A printed panel gives a toddler's toy robot its chest instruments.

- It lies in a flat recess in the ABS chest, 0.5 mm deep. The recess is a symmetrical trapezoid 64.3 mm wide at the foot, 38.4 mm at the top and 25.4 mm high, measured to sharp corners, which are then rounded to 3.2 mm radius.
- Small fingers must find no edge to lift.
- It is placed by hand as the last assembly step, and must go in without touching the recess walls.
- It gets wet hands, saliva and wiping.
- 100,000 a year.

Fingernails and moisture decide this piece. PET film doesn't soften when wet, as paper would, and it carries print and adhesive. I take it 0.2 mm thick: in a 0.5 mm recess its face then lies 0.3 mm below the chest, so a fingertip slides over the edge.

The outline follows the recess with 0.7 mm to spare all round, enough to place it by hand. Measured to sharp corners, that makes it 62 mm wide at the foot, 37.5 mm at the top and 24 mm high. The corners are rounded to 2.5 mm, since a sharp corner is where film starts to peel.

The 0.7 mm gap is wider than a child's nail is thick, so a nail can drop in and catch the film's 0.2 mm edge. The recess alone therefore doesn't keep small fingers from an edge to lift: the film must have a permanent acrylic adhesive over its whole back, right out to the cut edge, and be rubbed down there.

It is a flat outline with no holes, so a steel-rule die cuts it in one stroke.

The part in CadQuery (millimetres):

```python
"""Sticker."""

import cadquery as cq

STICKER_FOOT = 62
STICKER_TOP = 37.5
STICKER_H = 24
STICKER_R = 2.5
STICKER_T = 0.2
STICKER_CORNERS = ((-STICKER_FOOT / 2, 0), (STICKER_FOOT / 2, 0), (STICKER_TOP / 2, STICKER_H), (-STICKER_TOP / 2, STICKER_H))


sticker = (
    cq.Workplane("XY")
    .polyline(STICKER_CORNERS)
    .close()
    .extrude(STICKER_T)
    .edges("|Z")
    .fillet(STICKER_R)
)

result = sticker
```
